- Holds five cables beside a robot's shoulder joint, so that the joint's movement never reaches the plugs. Two of these parts, face to face, make one clamp.
- It stands on a flat metal flange, the datum. Two M3 threads, 6 mm deep, lie 20 mm either side of the clamp's middle.
- The cables run parallel, with their centres 14 mm above the flange; from there they turn down into a bore. From the middle, their places and diameters are: +13 mm, 6 mm; +6.5, 0 and -6.5 mm, 5 mm each; -13 mm, 3 mm.
- Along the cables there is room for 12 mm. A cover lies 31.7 mm above the flange.
- The cables tug lightly at every swing and must not slip or be cut.
- Closed, dry space, warmed by a motor.
- 600 a year.

Both halves are the same part, since the cables' centres lie in the joint between them. Turned over, the second half keeps each groove opposite its partner. Each is 9 x 49 x 14 mm, so the pair stands 28 mm high under the cover at 31.7 mm.

I sinter it in PA12. At 600 small pieces a year it shares a build with other parts and needs no mould, and nylon is kind to cable jackets.

Each groove is 0.3 mm smaller across than its cable, which gives the grip without a separate insert. The thinnest web, between the 6 mm cable and its neighbour, is 6.5 - 2.85 - 2.35 = 1.3 mm.

The screw heads sink 7.5 mm, to a seat 6.5 mm above the joint. An M3 x 25 then spans 20.5 mm of the clamp, 13 mm of it nylon and 7.5 mm the lower half's own head recess, which stays empty, and takes 4.5 mm of thread, short of the hole's end.

CAD program (CadQuery, mm):

```python
"""J2 cable clamp. One of two like halves, which meet at z = 0; the cables run along x."""

import cadquery as cq

CLEARANCE = {3: 3.4}
HEAD = {3: 5.5}

stub_thick = 5
HARNESS = dict(J3=6, J4=5, J5=5, J6=5, tool=3)  # diameter
high, screw_long = 14, 25
long, pitch, squeeze, screw = 9, 6.5, 0.3, 3

clamp_lanes = {name: pitch * ((len(HARNESS) - 1) / 2 - k) for k, name in enumerate(HARNESS)}
screw_y = max(clamp_lanes.values()) + pitch + 0.5
clamp_screws = [(0, screw_y), (0, -screw_y)]

# The screws' heads bear so far above the halves' joint; at J2 their tips then reach 4.5 into the flange's threads.
clamp_seat = screw_long - high - stub_thick + 0.5

half = (
    cq.Workplane("XY")
    .box(long, 2 * screw_y + long, high, centered=(True, True, False))
    .edges("|Z")
    .fillet(2)
)

for name, v in clamp_lanes.items():
    half = half.cut(cq.Workplane("YZ").center(v, 0).circle((HARNESS[name] - squeeze) / 2).extrude(long, both=True))

half = (
    half.faces(">Z")
    .workplane(origin=(0, 0, high))
    .pushPoints(clamp_screws)
    .cboreHole(CLEARANCE[screw], HEAD[screw] + 0.8, high - clamp_seat)
)

result = half
```
